A headset cup hangs on a hollow arm that is open toward the head and holds a cable and the end of a slider. Close it.

Datum: cup centre at the rim; x up the arm, y across, z away from the head.

- The shell's outline leaves its 102 x 86 oval at x 31.4, y ±33.9 and runs smoothly into straight sides, y ±16.7 at x 72 and ±16.9 at the collar. The opening lies 1.1 inside it.
- The arm's inner face is flat to x 45.2, then curves toward the head at radius 57.
- Lower neighbour: the baffle's straight edge at x 43, with a moulding stub up to 0.5 high at y 0 and a round relief 0.6 deep at y 10.
- Upper neighbour: the slider's collar at x 80.8, with two windows 3 wide and 1.35 high at y ±12, from z -11.45 to -10.1.
- One boss for a 2 x 6 screw (head 3.8 x 1.65) at x 47.5, y 0, face at z 3.3.
- The ear cushion hides everything below x 50.
- No screw may show. Hand pressure only. 400,000 a year.

Only one screw position is hidden, so the other end has to hold itself. Two tabs, 2.6 wide and 1.1 thick, hook into the collar's windows, and the screw under the cushion pulls the lower end down. The cover is laid in 2.5 mm low, before the baffle is fitted, and slid up until the tabs engage.

It is an ABS moulding, 1.6 thick, that follows the arm's curve and lies flush in the opening with 0.2 mm of play round it. A 6 mm socket reaches down to the boss and sinks the screw's head.

The lower edge has a shallow round relief, 0.6 deep, opposite the baffle's stub, because 0.2 mm of play alone would let the two touch. The cover's own gate sits on the same edge, at y 10, where the baffle's relief clears its stub and the cushion hides it.

The tabs are open from behind, so the tool pulls straight with no slide.

The model, in CadQuery:

```python
"""Arm cover."""

from math import cos, radians, sin, tan
import cadquery as cq

LID = 1.6
RIM = 1.1
PLAY = 0.2
DRAFT = 2
SCREW_HOLE = 2.3
HEAD_HOLE = 4.1
SOCKET_D = 6
GATE_ROOM = 0.6
GATE_R = 6
BAND_IN = 85.5
SEAM = 22.5
COLLAR_T = 2.3
CUP_X, CUP_Z, LEAN = 65.5, -50.5, 19
CUP_A = 51
CUP_B = 43
CUP_H = 25
ARM_W = 33
NECK_ANGLE = 52
NECK_END = 72
ARM_SCREW = (47.5, 0)
ARM_SEAT = 2
ARM_BOSS = 3.3
BAFFLE_END, TAB_Y, TAB_Z, TAB_W, TAB_T = 43, 12, -11.4, 2.6, 1.1

# the arm's tip on the band, seen from the cup
TIP_DX = BAND_IN * cos(radians(SEAM)) - CUP_X
TIP_DZ = BAND_IN * sin(radians(SEAM)) - CUP_Z
TIP_X = TIP_DX * sin(radians(LEAN)) + TIP_DZ * cos(radians(LEAN))
TIP_Z = TIP_DX * cos(radians(LEAN)) - TIP_DZ * sin(radians(LEAN))
ARM_ANGLE = SEAM + LEAN
ARM_R = -TIP_Z / (1 - cos(radians(ARM_ANGLE)))  # the arm's inner face is tangent to the rim and to the band
ARM_START = TIP_X - ARM_R * sin(radians(ARM_ANGLE))
COLLAR_X = TIP_X - COLLAR_T
COVER_START = BAFFLE_END + PLAY
COVER_END = COLLAR_X - PLAY


def post(d, start, end, x=0, draft=1):
    """A round boss or hole along z: d across at start, and wider by its draft at end."""
    height = abs(end - start)
    return cq.Workplane(obj=cq.Solid.makeCone(
        d / 2, d / 2 + height * tan(radians(draft)), height,
        cq.Vector(x, 0, start), cq.Vector(0, 0, 1 if end > start else -1),
    ))


def outline(z):
    """The drafted outline of the neck and arm at this height."""
    less = RIM + PLAY + z * tan(radians(DRAFT))
    a, b, t = CUP_A - less, CUP_B - less, radians(NECK_ANGLE)
    x0, y0 = a * cos(t), b * sin(t)
    dx, dy = a * sin(t), b * cos(t)
    y = ARM_W / 2 - less
    return (
        cq.Workplane("XY", origin=(0, 0, z))
        .moveTo(x0, y0)
        .spline([(NECK_END, y)], tangents=[(dx, -dy), (1, 0)], includeCurrent=True)
        .lineTo(COVER_END, y)
        .lineTo(COVER_END, -y)
        .lineTo(NECK_END, -y)
        .spline([(x0, -y0)], tangents=[(-1, 0), (-dx, -dy)], includeCurrent=True)
        .close()
        .val()
    )


def bend(depth, angle):
    """A point on the arm's bend, in XZ, at this depth beyond its inner face."""
    r = ARM_R + depth
    return ARM_START + r * sin(radians(angle)), r * cos(radians(angle)) - ARM_R


prism = cq.Workplane(obj=cq.Solid.makeLoft([outline(-18), outline(CUP_H + 2)], True))
prism = prism.faces(">X").edges("not |Y").fillet(1)

# The layer that the arm cover fills
layer = (
    cq.Workplane("XZ")
    .moveTo(COVER_START, 0)
    .lineTo(ARM_START, 0)
    .threePointArc(bend(0, ARM_ANGLE / 2), bend(0, ARM_ANGLE))
    .lineTo(*bend(LID, ARM_ANGLE))
    .threePointArc(bend(LID, ARM_ANGLE / 2), (ARM_START, LID))
    .lineTo(COVER_START, LID)
    .close()
    .extrude(80, both=True)
)

cover = prism.intersect(layer)
cover = cover.cut(post(2 * GATE_R, 0, LID, COVER_START + GATE_ROOM - GATE_R))  # clears the baffle's gate, under the cushion

# tabs in the slider's collar
tabs = (
    cq.Workplane("XY", origin=(COLLAR_X - 1, 0, TAB_Z))
    .pushPoints([(0, -TAB_Y), (0, TAB_Y)])
    .box(2.6, TAB_W, TAB_T, centered=(False, True, False))
)
cover = cover.union(tabs)

# A sunk seat for the screw's head: the socket, and its stepped hole
screw_hole = (
    cq.Workplane("XY", origin=(*ARM_SCREW, ARM_SEAT - 1))
    .circle(SCREW_HOLE / 2)
    .extrude(ARM_BOSS + 3 - ARM_SEAT + 1)
)
cover = (
    cover.union(post(SOCKET_D, ARM_BOSS, LID / 2, ARM_SCREW[0]))
    .cut(post(HEAD_HOLE, ARM_SEAT, LID / 2 - 2, ARM_SCREW[0]))
    .cut(screw_hole)
)

result = cover
```
